The housing of a benchtop syringe pump has a front cover and a rear cover. We need the ring that closes the gap between them, 1,000 a year.

In mm: x and z from the housing's centre, 138.5 above the bench; y back from its face.

- Front cover: shoulder at y 104, then a lip of 136.9 x 251.9 with R23.9 corners, ending at y 107. The ring slides over this lip, with 1 mm left to the shoulder.
- Rear cover: a lip of the same size from y 135 to 138. Its rim bears on the ring at y 138. Four screws from behind, at x ±54.5 and z ±112, hold the two together; their seats on the ring are at y 139.

The pump may be 170 wide at most. The ring carries no load beyond handling, and is wiped with ethanol.

Both covers have the same lip, so the ring can have the same opening at each end. I mould it in ABS and paint it against ethanol, which is to be tested.

It runs from y 105 to 138. That leaves 1 mm to the front cover's shoulder and still overlaps its lip by 2 mm. The mould parts at mid-depth, with 0.5° of draft each way. The opening is therefore widest at its two edges, where it clears the lips by 0.3 mm. The wall is 4.4 mm thick in the middle. Outside, the ring is 146 x 261 mm, which keeps it 8 mm off the bench.

Each corner has a 17.5 mm long boss for a 3.5 mm tapping screw. It stands clear of the wall on a 2.2 mm rib, half the wall's thickness, so that the outside shows little sink. The ribs stop 0.5 mm short of the rear cover's lip.

The part in build123d (millimetres):

```python
"""Band. Screwed to the rear cover; its front edge slides over the cover's lip.
Here z is from the bench, so the housing's centre is at z = 138.5."""

from build123d import *

UP = (0, 0, 1)
BACK = (0, 1, 0)
ON = (Align.CENTER, Align.CENTER, Align.MIN)
MID_Z = 138.5
DRAFT = 0.5  # of the housing's sides
COVER_W, COVER_H, COVER_R, COVER_D = 135, 250, 23, 104
LIP_L = 3
BAND_W, BAND_D, BAND_WALL, BAND_EDGE = 146, 33, 4.4, 1.5
BAND_GAP = 1  # behind the cover's shoulder; it takes up the scatter in the distance between the two covers
BAND_OUT, BAND_Y = (BAND_W - COVER_W) / 2, COVER_D + BAND_GAP + BAND_D / 2
BAND_SCREWS, BOSS_R, BOSS_HOLE, RIB_T = [(54.5 * x, MID_Z + 112 * z) for x, z in ((1, 1), (-1, 1), (-1, -1), (1, -1))], 3.8, 2.8, 2.2
REAR_Y = BAND_Y + BAND_D / 2
BOSS_Y = REAR_Y + 1


def at(x, y, z, out=UP):
    """A place on a face whose normal is out."""
    return Plane((x, y, z), z_dir=out).location


def facing(y):
    """The upright plane at depth y, seen from the front."""
    return Plane.XZ.offset(-y)


def shell_outline(out):
    """The outline of the cover's face, grown by out."""
    return Pos(0, MID_Z) * RectangleRounded(COVER_W + 2 * out, COVER_H + 2 * out, COVER_R + out, mode=Mode.PRIVATE)


def shell_body(out, y0, y1, draft=0):
    """That outline from depth y0 to y1, growing by the draft on the way."""
    with BuildPart() as body:
        with BuildSketch(facing(y0)):
            add(shell_outline(out))
        extrude(amount=y0 - y1, taper=-draft)
    return body.part


with BuildPart() as band:
    add(shell_body(BAND_OUT, BAND_Y, BAND_Y - BAND_D / 2, -DRAFT))
    fillet(band.faces().sort_by(Axis.Y)[0].edges(), BAND_EDGE)
    add(shell_body(BAND_OUT - BAND_WALL, BAND_Y, BAND_Y - BAND_D / 2, DRAFT), mode=Mode.SUBTRACT)
    mirror(about=facing(BAND_Y))
    with BuildSketch(facing(BAND_Y)):  # a boss in each corner, on a rib
        with Locations(*[Pos(place) * Rot(0, 0, 45 + 90 * k) for k, place in enumerate(BAND_SCREWS)]):
            Rectangle(COVER_R / 2, RIB_T, align=(Align.MIN, Align.CENTER))
    extrude(amount=BAND_Y - REAR_Y + LIP_L + 0.5, taper=DRAFT)
    with Locations(*[at(x, BAND_Y, z, BACK) for x, z in BAND_SCREWS]):
        Cone(BOSS_R + 0.3, BOSS_R, BOSS_Y - BAND_Y, align=ON)
        Cone(BOSS_HOLE / 2 - 0.15, BOSS_HOLE / 2 + 0.05, BOSS_Y - BAND_Y, align=ON, mode=Mode.SUBTRACT)

result = band.part
```
